- Wheel rim for a light indoor robot.
- Datum: the wheel's mid-plane on its axis; outboard is positive.
- Tyre: 87 × 35 mm, glued on. Its beads sit on a 56 mm diameter, from 7.5 to 11.5 mm on each side of the mid-plane, with flanks that rise outward at 45°.
- Drive: a brass hexagon, 12 mm across flats, from 0 to +8 mm, with an M4 thread in its end. The screw is 14 mm long, on a washer 12 mm across and 1 mm thick; it needs at least 6 mm of thread.
- A motor bracket and screw heads reach in from the inboard side as far as −12 mm, within a radius of 25 mm.
- Torque 0.41 N·m; landing load 54 N at the tyre's middle.
- Ten are made each year.

The motor's end needs the inboard side open, so the spokes go at the outboard face and the barrel reaches back over the bracket. Its inner radius is 26.2 mm under a 1.8 mm wall. For ten rims a year, printing in PETG needs no mould.

The hub's socket is 12.3 mm across flats and 6 mm deep. Behind it, a 6.5 mm floor takes the washer's clamping and leaves 6.5 mm of the screw in the thread.

Six spokes, 5 × 4 mm, join hub and barrel. The landing load acts 12.5 mm inboard of them, which gives 675 N·mm. With a third of that on the worst spoke, its stress is about 17 MPa, well below PETG's strength. Printed with the spokes on the bed, their layers lie along that stress. The bead flanges and the small ridges that keep the beads apart slope at 45°, so nothing needs support.

The model, in build123d:

```python
"""Rim."""

from build123d import *

RIM_D, RIM_W, RIM_WALL = 56, 29, 1.8  # 2.2 inch bead seat of 1:10 buggy tyres
FLANGE_H, FLANGE_T, BEAD_W, RIDGE_H = 2, 1, 4, 1
WEB_T, SPOKES, SPOKE_W, WINDOW_R = 4, 6, 5, 2
HUB_D, HUB_FLOOR, HEX_AF, HEX_PLAY, HEX_DEEP = 20, 6.5, 12, 0.3, 6  # 12 mm wheel hexagon
CLEAR = {2.5: 2.8, 3: 3.4, 4: 4.5}  # clearance holes
LEAD_IN = 0.4

seat, inside, half = RIM_D / 2, RIM_D / 2 - RIM_WALL, RIM_W / 2
bead = half - FLANGE_T - FLANGE_H
ridge = bead - BEAD_W
edge = [(seat + FLANGE_H, half), (seat + FLANGE_H, half - FLANGE_T), (seat, bead), (seat, ridge), (seat + RIDGE_H, ridge - RIDGE_H), (seat, ridge - 2 * RIDGE_H)]
mouth = half - HUB_FLOOR - HEX_DEEP
with BuildPart() as rim:
    with BuildSketch(Plane.XZ):
        Polygon((0, half), (0, mouth), (HUB_D / 2, mouth), (HUB_D / 2, half - WEB_T - 1), (HUB_D / 2 + 1, half - WEB_T), (inside, half - WEB_T), (inside, -half),
                *[(r, -z) for r, z in edge], *edge[::-1], align=None)
    revolve(axis=Axis.Z)
    with BuildSketch(Plane.XY.offset(half)) as windows:
        Circle(inside - 1.5)
        Circle(HUB_D / 2 + 2, mode=Mode.SUBTRACT)
        with PolarLocations(seat / 2, SPOKES):
            Rectangle(seat, SPOKE_W, mode=Mode.SUBTRACT)
        fillet(windows.vertices(), WINDOW_R)
    extrude(amount=-WEB_T, mode=Mode.SUBTRACT)
    with BuildSketch(Plane.XY.offset(mouth)):
        RegularPolygon((HEX_AF + HEX_PLAY) / 2, 6, major_radius=False)
    extrude(amount=HEX_DEEP, mode=Mode.SUBTRACT)
    chamfer([e for e in rim.edges().filter_by(GeomType.LINE) if abs(e.center().Z - mouth) < 0.01], LEAD_IN)
    Hole(CLEAR[4] / 2)

result = rim.part
```
